Solvent vapour from the bowl of a benchtop spin coater leaves through this pipe, which passes a 25 mm hole in the bowl's 1.2 mm stainless floor, turns to the rear and ends at a hose stub of 22 mm bore. Measured from the hole's centre on the floor's upper face, the mouth stands 34 mm up and carries a cowl with a socket 25.3 mm wide and 8 mm deep, the stub begins 147 mm to the rear and 70 mm down with its axis level, and a drive plate that reaches 46 mm to the rear has its top 84 mm down. The floor joint must hold liquid photoresist, PGMEA and acetone at 18 to 25 °C, the hose's pull is taken beyond the stub's joint, and 120 pipes are needed a year.

The pipe has to join a raised mouth to a level outlet and seal where it crosses a wet floor. I bend it from one length of 304 tube, 25 x 1.5 mm, which stands up to the solvents and welds to the stainless floor and the stub. Its 22 mm bore meets the stub's without a step.

The upright leg is straight for 53 mm from the mouth. That takes the cowl's socket and leaves 53 - 34 - 1.2 = 17.8 mm of straight tube under the floor, so the weld runs round a true circle. A 25 mm hole stops a tube that is only 0.1 mm over size, so I have asked the bowl's designer to open it to 25.2 mm; the weld bridges the 0.1 mm that this leaves all round.

One square bend of 51 mm centre-line radius follows, about twice the diameter. It stretches the outer wall by 12.5 / 51 = 25%, which annealed 304 can take. A level leg of 96 mm then reaches the stub. The outlet's axis lies 14 mm above the drive plate, so the tube clears it by at least 1.5 mm.

The model, in CadQuery:

```python
"""Exhaust pipe."""

import math
import cadquery as cq

DEPTH = 326
AXIS_Y = DEPTH / 2
PIPE_WALL = 1.5
EXHAUST_D = 25
OUTLET_Z = 118
OUTLET_PROUD = 34
STUB_L = 50
EXHAUST_BEND_R = 51
EXHAUST_TOP = 222


def outlet_path(top, radius, bend):
    """An outlet pipe's centre line in y and z, from its mouth: start, middle and end of the bend, and the end that takes the stub."""
    drop, turn = top - OUTLET_Z - radius, math.radians(bend)
    arc = [(radius * (1 - math.cos(a)), -drop - radius * math.sin(a)) for a in (0, turn / 2, turn)]
    reach = DEPTH + OUTLET_PROUD - STUB_L - AXIS_Y
    return [*arc, (reach, arc[2][1] - (reach - arc[2][0]) * math.tan(math.pi / 2 - turn))]


EXHAUST_PATH = outlet_path(EXHAUST_TOP, EXHAUST_BEND_R, 90)
diameter = EXHAUST_D
path = EXHAUST_PATH

centre_line = (
    cq.Workplane("YZ")
    .moveTo(0, 0)
    .lineTo(*path[0])
    .threePointArc(path[1], path[2])
    .lineTo(*path[3])
)
pipe = (
    cq.Workplane("XY")
    .circle(diameter / 2)
    .circle(diameter / 2 - PIPE_WALL)
    .sweep(centre_line)
)

result = pipe
```
